A sliding antenna stands on a bridge with two feet, and each foot needs a firm seat under the deck. 400 a year.

Datum: the axis of the 20 mm square S235 cross tube that the seat rests on, and the robot's middle. The deck's underside is 5 mm above the tube. The foot above the deck covers 37 mm behind to 25 mm ahead of the axis, and 21 to 49 mm out from the middle. Its two M5 bolts come down 26 mm behind and 14 mm ahead, both 40 mm out. They end 2 mm below the tube's top face, and nothing can be held underneath.

With the antenna slid out and someone leaning 100 N on it, each foot presses 515 N on the seat's rear end. Its front bolt pulls up with 465 N.

The seat fills the 5 mm between tube and deck, so it is 5 mm S235 plate, laser cut and welded to the tube. Its outline, 62 × 28 mm with 3 mm corners, matches the foot above, so that the deck sheet is backed under the whole foot.

Both bolts pass beside the tube, whose sides are 10 mm from the axis. They can therefore run right through the plate, which is tapped M5. Five millimetres give six turns of thread, enough for 465 N. The threads are cut after welding, in the frame's jig, so the pair lines up with the bridge.

The rear end overhangs the tube by 27 mm. There 515 N × 27 mm is 13.9 N m on 28 × 5² / 6 = 117 mm³, or 119 MPa, about half of yield.

CAD program (FreeCAD, mm):

```python
"""Bridge seat, as it lies on the left. x runs forwards from 22 mm behind the tube's axis, y outwards from the robot's middle, z up from the tube's top face."""

import FreeCAD as App
import Part
from FreeCAD import Vector

PLATE_T = 5
BRIDGE_SEAT_Y = (21, 49)
BRIDGE_LEG_X = (-15, 47)
BRIDGE_BOLT_X = (-4, 36)
BRIDGE_BOLT_Y = 40


def panel(x, y, r, t):
    """A level plate between the two ends of each range, with round corners."""
    box = Part.makeBox(x[1] - x[0], y[1] - y[0], t, Vector(x[0], y[0], 0))
    upright = [e for e in box.Edges if abs(e.BoundBox.ZLength - t) < 1e-3]
    return box.makeFillet(r, upright)


def holes(d, places, z):
    return [Part.makeCylinder(d / 2, z[1] - z[0], Vector(*p, z[0])) for p in places]


seat = panel(BRIDGE_LEG_X, BRIDGE_SEAT_Y, 3, PLATE_T)
seat = seat.cut(holes(5, [(x, BRIDGE_BOLT_Y) for x in BRIDGE_BOLT_X], (0, PLATE_T)))

result = seat
Part.show(result)
```
